A fixed shaft passes through a robot's shoulder joint and carries the crank of a balance spring; this part supports the shaft from the moving arm, just before the crank. It stands on a rim with a 144 mm bore, chamfered 0.5 mm, and 172 mm outside, which has six M4 threads on a 154 mm circle. The arm's housing then slides over the part and onto the rim, and is 166 mm wide inside just past the rim's face. From the rim's face, a ball bearing 72 mm outside and 17 mm wide sits at 40 to 57 mm, and the crank begins at 59 mm. The bearing's radial load reaches about 11 kN, and the arm swings 125° each way. A sensor lead with a 2.8 x 5 mm plug must get out from under the part. One goes into each of 300 robots a year.

The load sits about 48 mm out from the rim, so the part has to resist tilting: 11 kN × 0.0485 = 533 Nm. A cone does this with little metal. It runs from the rim's bore to the bearing with a wall of about 6 to 9 mm, and is turned from 6061-T6.

On the 154 mm circle that moment pulls the most loaded of six M4 screws with 4 × 533 / (6 × 0.154) = 2.3 kN, which a class 12.9 screw's preload covers. A 2 mm pilot, 143.96 mm across, takes the radial force on the 1 mm that the chamfers leave, at 11000 / (144 × 1) = 76 MPa, so the screws only clamp.

The bearing's seat is a light press fit in a ring 7 mm thick, with a 4 mm shoulder behind it. It ends 2 mm short of the crank. An 8 mm hole, drilled square to the cone, lets the plug through, as its diagonal is 5.7 mm.

The model, in FreeCAD:

```python
"""Bearing bell. z runs toward the crank, and the rim's face lies at z = 30."""

import FreeCAD as App
import Part
from FreeCAD import Vector

J2_Y = 124
CLEAR = {3: 3.4, 4: 4.5, 5: 5.5, 6: 6.6, 8: 9, 12: 13.5}
SLIP = 0.04
PRESS = 0.03
LEAD = -0.5  # a negative corner size is a chamfer
PILOT = 2
SENSOR = (172, 9, 30, 8, 14)  # outside, rim from, rim to, web, rim width
RIM_BORE = SENSOR[0] - 2 * SENSOR[4]
CRANK_Y = 213
HEX_RUNOUT = 2
BELL_BEARING, BELL_TOP, BELL_T, BELL_R = (35, 72, 17), CRANK_Y - J2_Y - HEX_RUNOUT, 6, 81
BELL_LEAD = (
    App.Placement(Vector(0, 0, 0), App.Rotation(Vector(0, 0, 1), 90))
    * App.Placement(Vector(57, 0, 53.5), App.Rotation(Vector(0, 1, 0), 51)),
    8,
    14,
)  # the hole for the sensor's lead: place, diameter, depth
BELL_HOLES = (154, 6, 30, CLEAR[4])  # bolt circle, count, start angle, diameter


def corners(points):
    """A closed path through (radius, z, corner): a negative corner is a chamfer."""
    path = []
    for before, here, after in zip([points[-1], *points], points, [*points[1:], points[0]]):
        p = Vector(here[0], 0, here[1])
        if len(here) < 3:
            path.append(p)
            continue
        a = (Vector(before[0], 0, before[1]) - p).normalize()
        b = (Vector(after[0], 0, after[1]) - p).normalize()
        back = -here[2]
        path += [p + a * back, p + b * back]
    return path


def turned(points):
    """Revolves (radius, z, corner) about z."""
    path = corners(points)
    face = Part.Face(Part.makePolygon([*path, path[0]]))
    return face.revolve(Vector(0, 0, 0), Vector(0, 0, 1), 360)


def drill(place, d, depth):
    """A hole that runs down from its place."""
    return Part.makeCylinder(d / 2, depth, Vector(0, 0, -depth)).transformed(place.toMatrix())


def drill_circle(holes, z, depth):
    pcd, count, start, d = holes
    tools = []
    for k in range(count):
        turn = App.Placement(Vector(0, 0, 0), App.Rotation(Vector(0, 0, 1), start + 360 * k / count))
        tools.append(drill(turn * App.Placement(Vector(pcd / 2, 0, z), App.Rotation()), d, depth))
    return tools


def make_bearing_bell():
    z0, seat_r, shoulder = SENSOR[2], (BELL_BEARING[1] - PRESS / 2) / 2, BELL_TOP - BELL_BEARING[2]
    pilot = (RIM_BORE - SLIP) / 2
    bell = turned([
        (pilot - 6, z0 - PILOT),
        (pilot, z0 - PILOT, LEAD),
        (pilot, z0),
        (BELL_R, z0, LEAD),
        (BELL_R, z0 + BELL_T, LEAD),
        (pilot - 1, z0 + BELL_T),
        (seat_r + 7, shoulder),
        (seat_r + 7, BELL_TOP, -1),
        (seat_r, BELL_TOP, LEAD),
        (seat_r, shoulder),
        (seat_r - 4, shoulder),
        (seat_r - 4, shoulder - 3),
        (seat_r + 2, shoulder - 3),
    ])
    for hole in drill_circle(BELL_HOLES, z0 + BELL_T, BELL_T):
        bell = bell.cut(hole)
    place, d, depth = BELL_LEAD
    return bell.cut(drill(place * App.Placement(Vector(0, 0, 2), App.Rotation()), d, depth))


result = make_bearing_bell()
Part.show(result)
```
